A dough mixer rolls on four castors. Design the plate that holds the front two, at the bottom of the base. x runs rearward and y sideways from the bowl's axis.

- The base's skirt surrounds it: inner faces at x -134 and y ±175, front corners cut at 45° with 48 mm legs.
- Castors with M12 threaded stems and 50 mm seating faces stand at (-72, ±130), screwed in from below as the last step, when the inside can no longer be reached.
- Allow 1,000 N on each castor, plus braking and kerb knocks.
- Behind the plate the base stays open for service. A 235 mm chain wheel on the bowl's axis comes out there, after moving 130 mm back. A thin cover closes the opening, laps 20 mm under the plate and takes two M5 screws at (-35, ±80).
- Wet floors and flour.
- 300 a year.

The chain wheel sets the rear edge. Moved back 130 mm, its front reaches x = 12.5, so a plate that ends at x = -25 leaves about 37 mm of room and still carries the cover's lap.

I cut it from 6 mm mild steel by laser and weld it to the skirt along the front, the two cut corners and the sides, so only the rear edge is free. The castors stand 45 mm from the side walls, close to that support.

Nobody can hold a nut inside once the base is closed. The plate therefore has 14.8 mm holes that centre the collars of M12 weld nuts, fixed on before the base is assembled. The cover's M5 holes are tapped in the plate itself; 6 mm gives more than seven pitches. It is powder coated with the frame, threads masked.

The part in CadQuery (millimetres):

```python
"""Front castor plate."""

import cadquery as cq

WALL = 3
DECK = 6
NOSE, FIT_UP = 50, 0.1
BASE = (-137, 628, 178)
CASTOR_PLATES, BELLY_LAP = (-25, 535), 20  # inner edges of the two plates
BELLY_SCREWS = [(x, y) for x in (CASTOR_PLATES[0] - BELLY_LAP / 2, CASTOR_PLATES[1] + BELLY_LAP / 2) for y in (-80, 80)]
CASTORS = [(-72, -130, 0), (-72, 130, 0), (585, -130, 26), (585, 130, 26)]
WELD_HOLE = {10: 12.5, 12: 14.8}  # for the collars of DIN 929 weld nuts

edge = CASTOR_PLATES[0]
castors = CASTORS[:2]
screws = BELLY_SCREWS[:2]

inset = WALL + FIT_UP
front, half, nose = BASE[0] + inset, BASE[2] - inset, NOSE - inset * (2 - 2**0.5)

plate = (
    cq.Workplane("XY")
    .polyline([(edge, -half), (front + nose, -half), (front, nose - half), (front, half - nose), (front + nose, half), (edge, half)])
    .close()
    .extrude(DECK)
    .edges("|Z")
    .edges("not >X")
    .fillet(WALL)
    .faces(">Z")
    .workplane(origin=(0, 0, 0))
    .pushPoints([c[:2] for c in castors])
    .hole(WELD_HOLE[12])
    .faces(">Z")
    .workplane(origin=(0, 0, 0))
    .pushPoints(screws)
    .hole(5)
)

result = plate
```
